- Joins a code reader to the round head that carries it on a rod.
- Datum: the head's pivot axis on its face; x across the reader, y toward its plugs.
- Head: 20 mm across, with an M4 thread on the axis.
- Reader: 43 mm wide, with a flat side that must lie flush on the plate. It extends from y −33 to 27. Two M3 threads, 6 mm deep, at x ±16, y 16.
- In one of its two places the reader has to sit 14 mm to the side of the head, toward plus x.
- Reader with plugs: 0.2 kg.
- Splashed with water; 80 a year.

The load is only 2 N, so the screws decide the plate. The pivot screw lies under the reader and must be sunk. An M4 countersink for a 9 mm head is 2.25 mm deep, and 4 mm sheet leaves 1.75 mm under it.

There are two such countersinks, at x 0 and −14. One plate then serves both places, centred or set over.

The reader's M3 screws come from the back through 3.4 mm holes. Screws 8 mm long reach 4 mm into its threads. Even on the offset pivot their heads clear the carrying head by about 3 mm.

The outline, 45 × 32 mm with 4 mm corners, keeps close to the reader's width and stays clear of its plugs. It is laser-cut from stainless 304, then countersunk and tumbled.

The model, in CadQuery:

```python
"""Reader plate."""

import cadquery as cq

CLEAR = {3: 3.4, 4: 4.5, 5: 5.5, 6: 6.6, 8: 9, 10: 11, 12: 13}
SUNK_HEAD = {4: 9, 5: 11.2}  # ISO 10642
SENSOR_PLATE_T = 4
READER_OFFSET = 14
READER_SCREWS = ((-16, 16), (16, 16))  # from the pivot
READER_PIVOTS = ((0, 0), (-READER_OFFSET, 0))
corners = ((-24, -10), (21, -10), (21, 22), (-24, 22))

plate = (
    cq.Workplane("XY")
    .polyline(corners)
    .close()
    .extrude(SENSOR_PLATE_T)
    .edges("|Z")
    .fillet(4)
)
top = cq.Workplane("XY", origin=(0, 0, SENSOR_PLATE_T))
plate = (
    plate.copyWorkplane(top)
    .pushPoints(READER_SCREWS)
    .hole(CLEAR[3])
    .copyWorkplane(top)
    .pushPoints(READER_PIVOTS)
    .cskHole(CLEAR[4], SUNK_HEAD[4], 90)
)

result = plate
```
